- Forms the lowest part of the sloping nose of a mower's front hood, and carries the hood's two hinges.
- Datum: middle of the nose's lower edge; up means along the slope.
- The hood's own 2 mm nose sheet ends 57.8 mm up. The nose is 1,042 mm wide at the lower edge and narrows by 0.34 mm for each mm up.
- Each hinge leaf has three M5 screws 12 mm up: 247, 267 and 287 mm to either side of the middle. They are driven from outside, and nobody can hold a nut behind them.
- The hinge pins lie 5 mm below the lower edge and 4 mm in front of the nose's face.
- Load: a 17 kg hood, and the push of a 400 N gas spring. The spring sits 318 mm left of the middle; with the hood shut it pushes the hood up and to the rear, at 27° to the nose's slope.
- Outdoors, in full view.
- One for each of 100 mowers a year.

The strip continues the hood's face, so it is the same 2 mm DC01 and takes the same paint. It is a flat trapezium, 1,040 mm wide below, about 1,021 mm above and 57 mm high, laser-cut with no bends.

A full weld along a metre of thin sheet would buckle the most visible face. So the upper edge stands 0.8 mm short of the hood, and five lands bridge the gap: 30 mm long in the middle and near each end, and 190 mm long above each hinge. They set the strip's place and show the welder where to weld.

The long lands are there for the spring. With the hood shut, its push comes back through the left hinge: 400 N × sin 27° = 180 N outward, 63 mm below the seam, less 360 N down the slope, 5 mm in front of the sheet's middle. That is 11.3 − 1.8 = 9.5 N·m. Two 30 mm stitches, one to either side of the hinge, would have 2 × 30 × 2² / 6 = 40 mm³ and see about 240 MPa, and DC01 may yield at 140 MPa. So a single land runs from 145 to 335 mm off the middle. Welded through over its whole length, in short steps against buckling, it has 127 mm³ and sees 75 MPa.

Six 6.4 mm holes take pressed-in M5 nuts, so the hinge screws go in from outside with one tool. Three in a row spread each hinge's pull over 40 mm of sheet. Two round-ended notches, 44 mm wide and 34 mm deep, open in the lower edge 386 mm from the middle.

The part in FreeCAD (millimetres):

```python
"""Nose strip, drawn lying flat: x runs up the slope from the lower edge, y across the nose, and z = 0 is the outer face."""

import FreeCAD as App
import Part
from FreeCAD import Vector

LEFT, RIGHT = -1, 1
SIDES = (LEFT, RIGHT)
CLINCH = {4: (5.4, 7.9, 2), 5: (6.4, 8.7, 2), 6: (8.7, 11, 4)}  # self-clinching nuts: hole, body, height
HOOD_T = 2
FRONT_TOP = 688
FRONT_HALF = 472
BROW_X, CHIN_X, CHIN_HALF, CHIN_Z = -453, -625, 521, 456
STRIP_SHARE, STRIP_GAP, STITCHES, STITCH_L = 0.2, 0.8, 3, 30  # the hinge strip's share of the nose, and its stitch-welded seam
SEAM_Y, SEAM_L = 240, 190  # the long weld above each hinge, which takes the gas spring's push
NOTCH_Y, NOTCH_W, NOTCH_DEEP = 386, 44, 34
HINGE_Y = 267
HINGE_D = 8
HINGE_HOLE = 17
HINGE_PITCH = 20


def land(y, length):
    """A weld land on the upper edge, centred on y."""
    return Part.makeBox(2 * STRIP_GAP, length, HOOD_T, Vector(high - STRIP_GAP, y - length / 2, -HOOD_T))


def notch(y):
    """A cutter for a round-ended notch in the lower edge, centred on y."""
    r, z = NOTCH_W / 2, -HOOD_T - 1
    a, b = Vector(-NOTCH_DEEP, y - r, z), Vector(NOTCH_DEEP - r, y - r, z)
    c, d = Vector(NOTCH_DEEP - r, y + r, z), Vector(-NOTCH_DEEP, y + r, z)
    wire = Part.Wire([
        Part.LineSegment(a, b).toShape(),
        Part.Arc(b, Vector(NOTCH_DEEP, y, z), c).toShape(),
        Part.LineSegment(c, d).toShape(),
        Part.LineSegment(d, a).toShape(),
    ])
    return Part.Face(wire).extrude(Vector(0, 0, HOOD_T + 2))


NOSE_UP = Vector(BROW_X - CHIN_X, 0, FRONT_TOP - CHIN_Z)
HINGE_ROW = [side * HINGE_Y + k * HINGE_PITCH for side in SIDES for k in (-1, 0, 1)]

high = NOSE_UP.Length * STRIP_SHARE - STRIP_GAP
low = CHIN_HALF - 1
half = low + (FRONT_HALF - CHIN_HALF) * high / NOSE_UP.Length

corners = [(0, -low), (high, -half), (high, half), (0, low), (0, -low)]
outline = Part.makePolygon([Vector(x, y, -HOOD_T) for x, y in corners])
nose = Part.Face(outline).extrude(Vector(0, 0, HOOD_T))

pitch = 2 * (half - STITCH_L) / (STITCHES - 1)
lands = [land((k - (STITCHES - 1) / 2) * pitch, STITCH_L) for k in range(STITCHES)]  # lands for the short welds
lands += [land(side * SEAM_Y, SEAM_L) for side in SIDES]  # lands for the long welds
nose = nose.multiFuse(lands).removeSplitter()

cutters = [notch(side * NOTCH_Y) for side in SIDES]
cutters += [
    Part.makeCylinder(CLINCH[5][0] / 2, HOOD_T + 2, Vector(HINGE_HOLE - HINGE_D / 2 - 1, y, -HOOD_T - 1))
    for y in HINGE_ROW
]
nose = nose.cut(cutters)

result = nose
Part.show(result)
```
